On a robot's forearm, a ring of 16 set screws sits in a round sleeve, with the screws' ends some 3 mm below its surface. We need a cover for them that keeps cartons and dirt off. The sleeve is 126.48 mm in diameter and 10 mm wide. On one side the housing rises to 128 mm, on the other the tube's rim rises to 130. Nothing should stand above the housing, and there is no room for a fastener. The fitter takes the cover off by hand whenever the joint is opened, and it has to go back on without being bent. It carries no load but its own hold. 600 a year.

With no fastener allowed, the cover has to hold itself, so it is an open ring of 301 spring strip, cut to length and rolled tighter than it sits.

The step from sleeve to housing is (128 − 126.48) / 2 = 0.76 mm, and the strip is 0.76 thick. Fitted, it measures 128 outside, flush with the housing. It is 9.8 wide in the 10 mm groove, which leaves 0.1 at each side, and its ends meet with a gap of half a degree, about 0.55 mm.

Rolled to an even radius of 56 mm, it would touch the sleeve at its ends and its back only, and bulge some 0.9 mm above the housing between them. So the roll varies: a radius of 64 mm at the ends, 56 a quarter turn on, and 50 opposite the ends. That lies flat all round.

To go on sideways, its ends must part by the sleeve's diameter. Pulled by the ends, it bends most opposite them, where it opens from a radius of 50 mm to about 92: 193,000 × 0.38 × (1/50 − 1/92) = 670 MPa. Mild steel would stay bent; 301 rolled full hard yields at about 965 MPa, and springs back. Plain strip needs no forming tool of its own.

The model, in build123d:

```python
"""Elbow band. Open spring band that clips over a sleeve and hides its screws. Drawn as it sits, but 0.04 mm smaller in diameter than the sleeve lets it be."""

from collections import namedtuple
from build123d import *

class Sizes:
    """A named list of sizes."""

    def __init__(self, **sizes):
        self.__dict__.update(sizes)


Ring = namedtuple("Ring", "count circle start d length", defaults=(0,))  # screws or pins on a circle, the first at start degrees
SLIP = 0.04  # a turned pilot's clearance, on the diameter
GLAND = Sizes(cord=1.5, width=2, depth=1.15)  # every O-ring and its groove: squeezed by 21 to 23 %, filled to 77 %
LARGE = Sizes(
    name="Large", r=92.5, port_r=92.5, end=116, port=129, wall=8, crotch=20, crown=78, full=1.95, equator=-4, seam=(-40, 147),
    lugs=((78, 33, 42), (28, 68, 7), (-28, 68, -6), (-68, 28, -6)), cover_wall=2.8, cover_screw=(4, 12),
    spigot=140, play=0.08, collar=145, coupling=Ring(24, 140, 3.75, 6, 20), key=7.5, ledge_bore=140, ledge=16, gap_seal=7,
    gear=40, ratio=160, gear_d=170, spline_d=135, flex_d=101.6, race_bore=108, race_split=140, hat_pilot=144, hat_spigot=148,
    spline=8, race=25, hat=55, plate=59, cup=65, seat=73, stack=(74, 98), floor=106,
    output_screws=Ring(16, 122, 0, 6, 40), output_seat=-4, mount_screws=Ring(12, 158, 15, 6, 60), unit_screws=Ring(4, 158, 0, 3, 20),
    output_pin=Ring(1, 122, 11.25, 4, 10), mount_pin=Ring(1, 158, 150, 4, 12), cam_screws=Ring(4, 41, 45, 4, 16),
    tube=(22.225, 2.1), steady=(20, 27, "61704"), shaft_bore=27, nose=32, nose_seal=42, journal=50, bearing_d=65, bearing="61810", washer=(6, 120), shaft_seal=62,
    motor_d=130, air_gap_d=81, turns=6, poles=20, cup_d=137, cup_back_d=130, cup_room=124, motor_nm=5.5, motor_amps=50, motor_lead=4, lead_x=62,
    brake_d=116, brake=17, brake_watts=14, brake_screws=Ring(3, 104, 20, 4, 35), dish=80, web=5,
    rated=586, peak=841, speed=110, core=3.3,
    grams=dict(spline=780, flex=330, cam=620, inner=1340, outer=1560, stator=1400, rotor=500, brake=780, disc=110, bearing=52, steady=6),
)
MEDIUM = Sizes(
    name="Medium", r=80, port_r=80, end=100, port=111, wall=4.5, crotch=18, crown=66, full=1.95, equator=-4, seam=(-33, 125),
    lugs=((57.5, 48.5, 22), (0, 65, -3), (-57, 33, -6)), cover_wall=2.6, cover_screw=(4, 12),
    spigot=116, play=0.08, collar=120, coupling=Ring(16, 116, 3.75, 6, 20), key=7.5, ledge_bore=122, ledge=14, gap_seal=6,
    gear=32, ratio=120, gear_d=142, spline_d=110, flex_d=81.3, race_bore=88, race_split=115, hat_pilot=118, hat_spigot=122,
    spline=7, race=21, hat=45, plate=48.5, cup=53.5, seat=60, stack=(61, 81), floor=88,
    output_screws=Ring(12, 100, 0, 5, 35), output_seat=-5, mount_screws=Ring(12, 132, 15, 5, 50), unit_screws=Ring(4, 132, 0, 3, 16),
    output_pin=Ring(1, 100, 15, 4, 8), mount_pin=Ring(1, 132, 150, 4, 12), cam_screws=Ring(4, 36, 45, 3, 12),
    tube=(22.225, 2.1), steady=(20, 27, "61704"), shaft_bore=24, nose=28, nose_seal=38, journal=45, bearing_d=58, bearing="61809", washer=(6, 170), shaft_seal=55,
    motor_d=115, air_gap_d=81, turns=5, poles=20, cup_d=120, cup_back_d=117, cup_room=111, motor_nm=3.2, motor_amps=36, motor_lead=3.3, lead_x=53.5,
    brake_d=96, brake=14, brake_watts=11, brake_screws=Ring(3, 86, 20, 3, 30), dish=72, web=5,
    rated=281, peak=459, speed=150, core=2.7,
    grams=dict(spline=430, flex=190, cam=320, inner=740, outer=900, stator=830, rotor=460, brake=410, disc=65, bearing=40, steady=6),
)
SMALL = Sizes(
    name="Small", r=51, port_r=51, end=86.5, port=65, wall=4, crotch=10, crown=36, full=2, equator=-8, seam=(-30, 85.5),
    lugs=((33, 33, 11), (-29, 30.5, -10)), cover_wall=2.2, cover_screw=(3, 10),
    spigot=75, play=0.05, collar=78, coupling=Ring(8, 75, 22.5, 6, 12), key=22.5, ledge_bore=77, ledge=9, gap_seal=5,
    gear=20, ratio=100, gear_d=90, spline_d=70, flex_d=50.8, race_bore=54, race_split=73, hat_pilot=75, hat_spigot=77.5,
    spline=5, race=12.5, hat=31, plate=33.5, cup=37.5, seat=42, stack=(43, 56), floor=61,
    output_screws=Ring(16, 62, 11.25, 3, 25), output_seat=-7, mount_screws=Ring(8, 84, 22.5, 3, 35), unit_screws=Ring(4, 83, 0, 2.5, 12),
    output_pin=Ring(1, 62, 22.5, 3, 6), mount_pin=Ring(1, 84, 135, 3, 8), cam_screws=Ring(4, 23.5, 45, 2.5, 8),
    tube=(14.287, 1.55), steady=(12.7, 19.05, "R1212"), shaft_bore=15.5, nose=18, nose_seal=26, journal=30, bearing_d=42, bearing="61806", washer=(4, 90), shaft_seal=40,
    motor_d=70, air_gap_d=45, turns=3.5, poles=14, cup_d=75, cup_back_d=71, cup_room=66, motor_nm=0.8, motor_amps=10, motor_lead=1.8, lead_x=36.5,
    brake_d=66, brake=12, brake_watts=6, brake_screws=Ring(3, 58, 20, 3, 30), dish=46, web=4,
    rated=60, peak=107, speed=180, core=2.2,
    grams=dict(spline=105, flex=55, cam=75, inner=250, outer=290, stator=250, rotor=60, brake=170, disc=25, bearing=26, steady=3),
)
ELBOW = Sizes(  # the forearm's elbow has no motor; its port has a coupling of its own, under a painted band
    name="Elbow", r=80, port_r=64, end=92, port=97, wall=4.5, crotch=14, crown=70, full=2.2, equator=0, seam=(5, 80),
    lugs=((61, 42, 14), (0, 62, -2), (-55, 33, -2)), cover_wall=2.6, cover_screw=(4, 12),
    spigot=100, play=0.08, coupling=Ring(16, 100, 3.75, 6, 12), key=7.5,
)
JOINT_SIZES = (LARGE, MEDIUM, SMALL)
BAND = 10  # length of the sleeve under a band; the band is narrower by its play
BAND_SHEET = 0.76
BAND_EDGE = 0.1  # a band's play at each side
BAND_OPEN = 0.5  # degrees between a band's ends
SPIGOT_LENGTH = 13
BEARING_WIDTH = 7
SEAL_WIDTH = 5
WASHER = 0.8
PILOT = 1.5
DISH_DEPTH = 6.5
ENCODER_RING = Sizes(height=6, nose=0.5, screw=(2.5, 4), screw_z=2.2)  # screw_z: from the hub's end
READER = Sizes(width=16, depth=5, height=3.7, gap=0.5, pitch=11, slot=3.2, lead=1.4, screw=(2, 12))
STUDS = Ring(3, 52, 60, 2.5, 6)
LOOM = 2.8  # the cable with the three light rails and the fieldbus
OUTLET = Sizes(length=3, head=1.5, rim=2)  # the grommet that grips the cables where they leave a joint or a tube
for j in (*JOINT_SIZES, ELBOW):
    j.sleeve_r = j.port_r - BAND_SHEET
    j.groove_d = j.spigot - j.play - 2 * GLAND.depth
for j in JOINT_SIZES:
    j.cartridge_bore = j.gear_d + SLIP
    j.front_bearing = j.cup + PILOT - BEARING_WIDTH
    j.hub = j.front_bearing - WASHER - 1.7 - SEAL_WIDTH
    j.rotor_seat = j.journal + 4
    j.brake_seat, j.brake_flats, j.encoder_seat = j.journal - 2, j.journal - 5, j.journal - 6
    j.cam_web = j.cam_screws.length - 2 * j.cam_screws.d
    j.unit_seat = j.seat - j.unit_screws.d - 0.3
    j.back = j.floor + BEARING_WIDTH
    j.cap = j.back + j.brake
    j.cap_top = j.cap + DISH_DEPTH + j.web
    j.motor_ring_d, j.output_ring_d = j.encoder_seat + 10, round(j.steady[0]) + 12
    j.reader_y = j.motor_ring_d / 2 + READER.gap + READER.depth / 2
    j.tube_ends = (OUTLET.length - SPIGOT_LENGTH, j.cap_top + ENCODER_RING.height)
    j.mouth = round(j.tube[0] - 2 * j.tube[1])
    j.reader_level = j.cap + DISH_DEPTH - READER.height / 2 - 0.3
    j.lanes = (*((j.core, side * (j.core / 2 + 0.25), j.core / 2 + 0.5) for side in (1, -1)), (LOOM, 0, -LOOM / 2 - 0.3))  # (diameter, x, y) of each cable through the joint
XT60 = Sizes(name="XT60", poles=2, pitch=7.2, width=16, thick=8.2, socket=16, nose=8, mated=30, outlet=3, pin=4.5, amps=60, grams=4)
MR60 = Sizes(name="MR60", poles=3, pitch=6.4, width=21, thick=8.2, socket=16, nose=8, mated=30, outlet=3, pin=3.6, amps=60, grams=5)
XT30 = Sizes(name="XT30", poles=2, pitch=5, width=10.2, thick=5.2, socket=10.7, nose=6, mated=20, outlet=2, pin=1.8, amps=30, grams=1)
MR30 = Sizes(name="MR30", poles=3, pitch=3.5, width=13.4, thick=5.2, socket=10.7, nose=6, mated=20, outlet=2, pin=1.8, amps=30, grams=1.5)
HIGH_POWER_BOARD = Sizes(name="High power board", d=102, shift=5, flat=51, centre=18, studs=STUDS._replace(count=1, start=180), bus=XT60, motor=MR60, sockets=dict(
    through=(41, 22), port=(41, -22), motor=(39, 0), loom_through=(-13, -22), loom_port=(-13, 22), brake=(-13, 36), sensor=(6, -43)))
LOW_POWER_BOARD = Sizes(name="Low power board", d=68, shift=0, flat=None, centre=16, studs=STUDS, bus=XT30, motor=MR30, sockets=dict(
    through=(24.5, 14.5), port=(24.5, -14.5), motor=(28, 0), loom_through=(0, -20), loom_port=(0, 20), brake=(0, 28), sensor=(0, -28)))
LARGE.power_board = MEDIUM.power_board = HIGH_POWER_BOARD
SMALL.power_board = LOW_POWER_BOARD
for j in JOINT_SIZES:
    j.notch = (j.brake_d / 2 - j.power_board.motor.thick, j.power_board.motor.width + 2)  # for the motor's leads and their plug: where it starts, and its width


def half_section(*corners):
    """The sketch of a turned piece from its corners (diameter, z), or (diameter, z, chamfer)."""
    points, out = [Vector(c[0] / 2, c[1]) for c in corners], []
    for k, (corner, p) in enumerate(zip(corners, points)):
        sides = (points[k - 1], points[(k + 1) % len(points)])
        out += [p + (q - p).normalized() * corner[2] for q in sides] if len(corner) > 2 else [p]
    with BuildSketch(Plane.XZ) as sketch:
        Polygon(*out, align=None)
    return sketch.sketch


j = ELBOW

inner, low, high = 2 * j.sleeve_r - SLIP, BAND_EDGE, BAND - BAND_EDGE
with BuildPart() as band:
    revolve(half_section((inner, low), (inner + 2 * BAND_SHEET, low), (inner + 2 * BAND_SHEET, high), (inner, high)), Axis.Z, 360 - BAND_OPEN)

result = band.part
```
